Design the vertical shaft on which the drive wheel's fork steers. Heights are from the fork's top face, up positive.

- Fork plate: 12.7 mm thick, 40 mm hole, welded to the shaft. The tyre passes 12 mm below the plate.
- Sprocket: 50.1 mm bore, from 12 to 18.35 mm; the shaft centres it.
- Two ball bearings, 40 x 80 x 18 mm, with a 54 mm spacer between their inner rings. The lower ring starts at 31.3 mm, the upper ends at 121.3 mm.
- A 4 mm washer and an M12 x 25 bolt clamp the rings from above.

At the floor, 334.7 mm below datum, the wheel brings 5.3 kN upward and up to 1.5 kN level. The shaft turns 90° each way. 500 a year.

Every feature is round and on one axis, so it is a lathe job from S355 bar, a steel that welds readily to the fork.

From the bottom:

- **Spigot, 39.8 mm.** It locates in the fork's hole and stops 3 mm short of the underside. The lower weld sits in that recess, away from the tyre.
- **Collar, 49.8 mm, 31.3 mm high.** It rests on the fork, centres the sprocket and carries the lower bearing's inner ring, so the wheel's 5.3 kN goes straight into the ring.
- **Journal, 40 mm h6.** It ends 0.5 mm below the upper ring's face, so the washer clamps the rings and not the shaft.

The shaft's highest stress is where the journal meets the collar: 1,500 N x 366 mm / 6,283 mm³ = 87 MPa. Yield is about four times that.

Two details guard against cracks under the reversing load:

- **Corner between journal and collar.** The level load reverses with every start and stop, so a crack could begin in a sharp corner. This one has a 1 mm radius, which clears the bearing ring's 1.1 mm corner and holds the local peak to about 2.2 x 87 = 190 MPa.
- **Weld to the fork.** The recess has room for a 3 mm fillet only, with a 2.1 mm throat. Taken alone it sees 1,500 N x 322 mm / (π x 20² x 2.1 mm³) = 183 MPa, too much for a weld under reversing load. So a 6 mm fillet runs all round the collar's foot, on top of the fork: 1,500 N x 334.7 mm / (π x 24.9² x 4.2 mm³) = 61 MPa, even without the lower weld. It ends 6 mm below the sprocket.

The M12 thread is 25 mm deep in a 32 mm drilled hole, enough for the bolt to tighten before it bottoms.

The model, in CadQuery:

```python
"""Pivot shaft. Here z = 0 is the floor; the brief's datum, the fork's top face, lies at z = 334.7."""

import cadquery as cq

PLATE_13 = 12.7
FORK_TOP = 334.7
PIVOT_LEVELS = (366, 456)

PIVOT_FOOT, PIVOT_END, PIVOT_HOLE = FORK_TOP - PLATE_13 + 3, PIVOT_LEVELS[1] - 0.5, (25, 32)

# The journal's root has a radius of 1, inside the bearing ring's corner of 1.1. A 6 mm fillet weld runs round the collar's foot, at FORK_TOP.
shaft = (
    cq.Workplane("XZ")
    .moveTo(0, PIVOT_FOOT)
    .lineTo(18.9, PIVOT_FOOT)
    .lineTo(19.9, PIVOT_FOOT + 1)
    .lineTo(19.9, FORK_TOP)
    .lineTo(24.9, FORK_TOP)
    .lineTo(24.9, PIVOT_LEVELS[0])
    .lineTo(20 + 1, PIVOT_LEVELS[0])
    .tangentArcPoint((20, PIVOT_LEVELS[0] + 1), relative=False)
    .lineTo(20, PIVOT_END - 1)
    .lineTo(19, PIVOT_END)
    .lineTo(0, PIVOT_END)
    .close()
    .revolve(360, (0, 0), (0, 1))
)

shaft = (
    shaft.faces(">Z")
    .workplane(origin=(0, 0, PIVOT_END))
    .cboreHole(10.2, 12, PIVOT_HOLE[0], depth=PIVOT_HOLE[1])
)

result = shaft
```
